An ionizer bar ends in a plastic cap. This part clamps the cap to the body and gives customers threads for their brackets. We need 12,000 a year.

Positions are from the top of the cap's crown (y) and its centre-line (z):
- The cap is 30 wide and 52 high, with a rounded crown and a 0.6 mm radius round its outer edge.
- Three countersunk ST2.9 tapping screws hold the part, at y 9, z ±8.3 and at y 47, z 0. Their heads are 6.3 mm across at the sharp edge.
- Four M4 threads, at y 17.5 and 39.5, z ±9. The cap is hollow for 6 mm behind them.
- An air fitting of 8 mm diameter passes through at y 7.5.
- A flat bracket lies on the outer face, so nothing may stand proud.
- Shock load: 25 N in any direction, with up to 0.8 N m of bending.
- Wiped with alcohol; no paint that could flake.

A flat part with seven fixings and 12,000 pieces a year suits a stamping. Stainless 304 takes the wiping bare, with no coating to flake.

The sheet is 2 mm. On its own that gives an M4 thread fewer than three pitches, so each hole is drawn into a collar 1.6 mm high and 5 mm across. The thread is then 3.6 mm long, or five pitches, and the collars stand in the hollow of the cap.

The metal in the bore sets the collars' width. Round a 3.7 mm bore for a formed thread, a collar 6 mm across would take 28 mm³ of metal, and the bore yields only 21.5 mm³ even without a pilot hole. At 5 mm across and the same height, each takes 14 mm³ and leaves room for a 2 mm pilot hole.

The outline follows the cap 0.7 mm inside its edge, so the plate, 28.6 x 50.6 mm, rests on the flat and not on the radius. Countersinks are 6.5 mm wide for heads of 6.3 mm. That sinks the heads 0.1 mm and lets the bracket lie flat. An 8.6 mm hole clears the air fitting by 0.3 mm all round.

The model, in build123d:

```python
"""End plate.

The brief's y runs along X here and its z along Y, from the same datum; Z runs outward from the face that lies on the cap.
"""

from build123d import *

WIDTH = 30
CROWN_R = 17
SHOULDER_R = 12
CORNER_R = 4
HEIGHT = 52
AIR_Y = 7.5
CROWN_PORT = (9, 8.3)
COVER_PORT = (47, 0)
PORTS = [CROWN_PORT, (CROWN_PORT[0], -CROWN_PORT[1]), COVER_PORT]
SHEET = 2
END_INSET = 0.7
BOLTS = [(y, z) for y in (17.5, 39.5) for z in (-9, 9)]
M4 = 4
COLLAR_H = 1.6
COLLAR_D = 5  # the bore's metal, less a 2 mm pilot hole, fills no wider collar
SCREW_CLEAR = 3.6
AIR_CLEAR = 8.6
SINK_D = 6.5
DOWN = (Align.CENTER, Align.CENTER, Align.MAX)


def rect(x0, x1, y0, y1, r=0):
    with BuildSketch() as sketch:
        with Locations(((x0 + x1) / 2, (y0 + y1) / 2)):
            RectangleRounded(x1 - x0, y1 - y0, r) if r else Rectangle(x1 - x0, y1 - y0)
    return sketch.sketch


def band(x0, x1, width, r=0):
    return rect(x0, x1, -width / 2, width / 2, r)


def outline(inset=0):
    """The bar's section: round crown, flat sides, rounded underside."""
    with BuildSketch() as sketch:
        with Locations((HEIGHT, 0)):
            SlotOverall(2 * (HEIGHT - inset), 2 * (CROWN_R - inset))
        add(band(-1, HEIGHT - inset, WIDTH - 2 * inset), mode=Mode.INTERSECT)
        fillet(sketch.vertices().group_by(Axis.X)[0], SHOULDER_R - inset)
        fillet(sketch.vertices().group_by(Axis.X)[-1], CORNER_R - inset)
    return sketch.sketch


with BuildPart() as plate:
    extrude(outline(END_INSET), SHEET)
    with Locations(*BOLTS):  # drawn collars tapped M4
        Cylinder(COLLAR_D / 2, COLLAR_H, align=DOWN)
        Hole(M4 / 2)
    with Locations((AIR_Y, 0)):
        Hole(AIR_CLEAR / 2)
    with Locations(*[(*port, SHEET) for port in PORTS]):
        CounterSinkHole(SCREW_CLEAR / 2, SINK_D / 2, counter_sink_angle=90)

result = plate.part
```
